- One half of a split clamp that holds an 80 mm arm tube inside a drone's hub. Two equal halves make a clamp, and one shape must serve above and below.
- All places are measured from the tube's axis. The hub plates' inner faces are 54 mm above and below.
- On one side a channel stands between the plates: its web's inner face is at 60 mm, its bends have an inside radius of 2.5 mm, and its 2.5 mm flanges lie against the plates from there in to 38.5 mm.
- Two M6 bolts pass through plates and clamp, 52 mm to either side.
- An M5 screw from above, on the centre line, locks the tube.
- With the bolts slack, the tube must slide through lengthwise.
- Worst load: 15.2 kN from the tube, straight up, in a hard landing.
- Needed: 320 a year.

With 15.2 kN on the crown, strength decides the material. I estimate about 390 MPa at the worst edge, still to be tested. That is beyond 6061 at 276 MPa, so the half is milled from 7075-T6, which yields at 503. It is 12 mm thick.

The half reaches 53.75 mm from the axis, which leaves 0.25 mm to the plate. Toward the channel its top steps down by 2.5 mm to pass under the flange. With the 8 mm radius in its corner, the step ends 36.2 mm from the axis, 2.3 mm before the flange begins.

The seat's radius is 40.15 mm and its centre is shifted by 0.15 mm, so it bears on the tube's crown and stays free at the sides. A 1 mm chamfer at each end leads the tube in. The halves stand 1 mm apart, so the bolts can squeeze. Two 14 mm windows take out weight, and 4.7 mm remain between them and the seat. The centre hole is tapped M5.

CAD program (OpenSCAD, mm):

```openscad
// Hub clamp.

$fn = 96;

CLEAR = 6.6;  // clearance hole of an M6 bolt
ARM_D = 80;
PIN_D = 5;
SPLIT = 1;  // gap between two halves
HUB_H = 54;
CLAMP_PLAY = 0.25;
// a hub clamp's seat is so much larger in radius than the tube, and has a chamfer at each end
SEAT_PLAY = 0.15;
SEAT_LEAD_IN = 1;

// hub clamp
width = 119;
height = HUB_H - CLAMP_PLAY;
thick = 12;
bolt_y = 52;
window = 14;
window_at = [34, 39];

CLAMP_RAMP = [27, 35, 8];  // from, to and radius of the step that lies under a spar's flange
CLAMP_CORNER = 2;
SPAR_T = 2.5;

eps = 0.01;

function unit(v) = v / norm(v);

// Arc of radius r that rounds corner p between its neighbours a and b.
function rounded(a, p, b, r, steps = 24) =
    let (
        u = unit(a - p),
        v = unit(b - p),
        half_angle = acos(u * v) / 2,
        centre = p + unit(u + v) * r / sin(half_angle),
        from = p + u * r / tan(half_angle) - centre,
        start = atan2(from[1], from[0]),
        sweep = sign(cross(v, u)) * (180 - 2 * half_angle)
    )
    [for (i = [0 : steps])
        centre + r * [cos(start + sweep * i / steps), sin(start + sweep * i / steps)]];

module outline() {
    step = height - SPAR_T;
    low_left = [-width / 2, SPLIT / 2];
    low_right = [width / 2, SPLIT / 2];
    flange_end = [width / 2, step];
    ramp_end = [CLAMP_RAMP[1], step];
    ramp_start = [CLAMP_RAMP[0], height];
    top_left = [-width / 2, height];

    difference() {
        polygon(concat(
            [low_left, low_right],
            rounded(low_right, flange_end, ramp_end, SPAR_T),
            rounded(flange_end, ramp_end, ramp_start, CLAMP_RAMP[2]),
            [ramp_start],
            rounded(ramp_start, top_left, low_left, CLAMP_CORNER)
        ));
        for (side = [-1, 1])
            translate([side * window_at[0], window_at[1]])
                circle(d = window);
    }
}

// Bore for the arm along x, with a lead-in at each end.
module seat() {
    r = ARM_D / 2 + SEAT_PLAY;
    wide = r + SEAT_LEAD_IN + eps;
    end = thick / 2 + eps;
    straight = thick / 2 - SEAT_LEAD_IN;

    translate([0, 0, -SEAT_PLAY])
        rotate([0, 90, 0])
            rotate_extrude($fn = 360)
                polygon([
                    [0, -end], [wide, -end], [r, -straight],
                    [r, straight], [wide, end], [0, end]
                ]);
}

// Half of a split clamp round an arm that runs along x. In a spar, which is the
// channel beside the arm, its +y end lies under the flange, and its wider seat
// bears on the arm's crown.
module clamp_half() {
    difference() {
        rotate([90, 0, 90])
            linear_extrude(height = thick, center = true)
                outline();
        seat();
        for (y = [bolt_y, -bolt_y])
            translate([0, y, 0])
                cylinder(d = CLEAR, h = height + eps);
        cylinder(d = PIN_D, h = height + eps);  // in a spar it is tapped M5 for the lock screw
    }
}

clamp_half();
```
